- Fixed to the back of a cabinet door, this part enters the latch and is held there by a steel hook.
- Datum: the middle of its seat on the door. Two M4 threads lie 11 mm above and below it.
- Two level 4 mm pins, 16 mm from the seat and 3.4 mm apart, lead it in and set its height.
- The hook is 2.5 mm thick and upright. Its tooth comes from below, reaches 0.5 mm above the datum's level, and holds with a face 33.7 mm from the seat.
- Room in the cabinet's front: 40 mm high, 10.4 mm to the hinge side.
- Door height varies by about 0.5 mm; this must be set with the door open.
- Load: a pull of 300 N on the locked door. The hook must slide off easily.
- 400 a year.

The pins leave 3.4 mm, so a 3 mm tongue passes with 0.2 mm on each side, and its tip is chamfered to find the way in. The tooth stands in a 9 x 15 mm window that ends 34 mm from the seat, 0.3 mm beyond the hook's face. A 6 mm bridge closes it.

At 300 N the two strips beside the window carry 300 / (7 x 3) = 14 MPa, and the bridge, with its chamfered tip, bends to about 46 MPa. Brass bears that easily, slides well on a greased steel hook and mills fast.

The tongue grows from the middle of a foot 34 mm high and 5 mm thick, so the pull loads both screws alike and doesn't pry. Holes of 5.5 mm let the M4 screws shift by 0.75 mm either way for setting the height. The 3.5 mm fillets at the tongue's root stop short of the screws' washers. The foot fits the 40 mm opening.

CAD program (CadQuery, mm):

```python
"""Striker. The hook stands in its window, on a greased face."""

import cadquery as cq

LEAD_IN = 0.5
STRIKER_T, STRIKER_W, STRIKER_L, STRIKER_FOOT, STRIKER_FOOT_T, STRIKER_R = 3, 16, 40, 34, 5, 3.5
STRIKER_HOLES = (-11, 11)
STRIKER_HOLE = 5.5
STRIKER_WINDOW = (9, 15)
STRIKER_WINDOW_R = 2
STRIKER_BRIDGE = 6


def striker_body():
    """A T about the middle of its foot's seat: the pull on the tongue doesn't pry the foot."""
    foot = cq.Workplane("XY").box(STRIKER_W, STRIKER_FOOT_T, STRIKER_FOOT, centered=(True, False, True))
    tongue = cq.Workplane("XY").box(STRIKER_W, STRIKER_L, STRIKER_T, centered=(True, False, True))
    inner_corners = cq.selectors.BoxSelector(
        (-1, STRIKER_FOOT_T - 1, -STRIKER_T), (1, STRIKER_FOOT_T + 1, STRIKER_T)
    )
    return (
        foot.union(tongue)
        .edges("|X")
        .edges(inner_corners)
        .fillet(STRIKER_R)
        .faces(">Y")
        .edges("|X")
        .chamfer(2 * LEAD_IN)
    )


def striker_window():
    width, length = STRIKER_WINDOW
    return (
        cq.Workplane("XY")
        .box(width, length, 2 * STRIKER_T)
        .edges("|Z")
        .fillet(STRIKER_WINDOW_R)
        .translate((0, STRIKER_L - STRIKER_BRIDGE - length / 2, 0))
    )


striker = (
    striker_body()
    .cut(striker_window())
    .copyWorkplane(cq.Workplane("XZ"))
    .pushPoints([(0, z) for z in STRIKER_HOLES])
    .hole(STRIKER_HOLE, STRIKER_FOOT_T)
)

result = striker
```
